Two equal bars, one above the other, carry a wire buffer and its hose couplings on the outside of a robot's lower arm, so 600 are needed a year. Along each bar, from the arm's centre line and counted forward, M8 screws go into the arm at -52 and 48 mm over Ø18 spacers 29 high; the buffer takes M6 screws at -72 and 30. The lower bar also holds a coupling at -128 and -98, and the upper one a post at 8, each by M6. The arm's front edge is bevelled: its outer face ends at 71 behind the lower bar and at 66 behind the upper one, and 28 mm deeper the arm reaches 83 and 78. A hose may pull outward with 200 N at the furthest screw, and a loose cable brushing along the arm mustn't hook behind the bar's front end.

Both places get the same part: every bar has all seven holes, so nobody can fit the wrong one. It is laser cut from 5 mm mild steel, 44 wide and 237 long, bent once and powder coated.

The hose's pull at -128 acts 76 mm from the nearer arm screw. There the section is 44 less a 9 mm hole, and 200 x 76 / (35 x 5² / 6) = 104 MPa, well under the steel's 235. The bar gives up to 0.7 mm there, as it can also bow between the arm's screws.

At the front the bar turns in toward the arm, with an inside radius of 5. The lip is 44 deep, measured from the bar's outer face. That covers the 34 mm of bar and spacer and goes 10 further, past the arm's outer face, so a thick cable slides over it. The lip's edge alone, though, stands 11 mm off the arm's bevel at the lower bar and 15 at the upper one, and a thinner cable would slip in there and hook. So a strip of sponge rubber, 20 thick, 20 wide and 44 long, is glued inside the lip along that edge after coating, and trimmed to the lip's round corners. Measured square to the lip, the bevel squeezes it to 12 mm at the lower bar and 17 at the upper one, and the gap is closed on both bars. As it is as wide as it is thick, a cable that pushes at it doesn't fold it over.

The part in CadQuery (millimetres):

```python
"""Buffer bar. Lies about z = 0, with a lip over the lower arm's bevel."""

import math
import cadquery as cq

CLEARANCE = {3: 3.4, 4: 4.5, 5: 5.5, 6: 6.6, 8: 9, 10: 11, 12: 13.5, 16: 17.5}  # ISO 273 medium

ARM_OUT = -240
BAR_Z, BAR_W, BAR_T, SPACER_H = (415, 625), 44, 5, 29
BAR_BOLTS = (-52, 48)
BUFFER_Z = sum(BAR_Z) / 2
BUFFER_BACK = ARM_OUT - SPACER_H - BAR_T
BUFFER_PORT, BUFFER_PORT_ANGLE = (-84, 184), math.atan2(48, -56)
BUFFER_BOLTS = (-72, 30)
STEM_POST_BOLT = BUFFER_PORT[0] - (BUFFER_Z + BUFFER_PORT[1] - BAR_Z[1]) / math.tan(BUFFER_PORT_ANGLE)
COUPLING_BOLTS = (-128, -98)

BAR_X, BAR_LIP = (-145, 92), 44  # a strip of sponge rubber, 20 x 20 x 44, is glued inside the lip along its edge

t, (x0, x1), half = BAR_T, BAR_X, BAR_W / 2

# The bent strip, inside radius one thickness
bar = (
    cq.Workplane("XY", origin=(0, 0, -half))
    .moveTo(x0, BUFFER_BACK)
    .lineTo(x1 - 2 * t, BUFFER_BACK)
    .tangentArcPoint((x1, BUFFER_BACK + 2 * t), relative=False)
    .lineTo(x1, BUFFER_BACK + BAR_LIP)
    .lineTo(x1 - t, BUFFER_BACK + BAR_LIP)
    .lineTo(x1 - t, BUFFER_BACK + 2 * t)
    .tangentArcPoint((x1 - 2 * t, BUFFER_BACK + t), relative=False)
    .lineTo(x0, BUFFER_BACK + t)
    .close()
    .extrude(BAR_W)
)

# Rounded corners at the free end and on the lip
bar = bar.edges("|Y and <X").fillet(8)
bar = bar.edges("|X and >Y").fillet(10)

# Clearance holes for the bolts
for size, xs in ((8, BAR_BOLTS), (6, (*BUFFER_BOLTS, STEM_POST_BOLT, *COUPLING_BOLTS))):
    holes = (
        cq.Workplane("XZ", origin=(0, BUFFER_BACK, 0))
        .pushPoints([(x, 0) for x in xs])
        .circle(CLEARANCE[size] / 2)
        .extrude(-t)
    )
    bar = bar.cut(holes)

result = bar
```
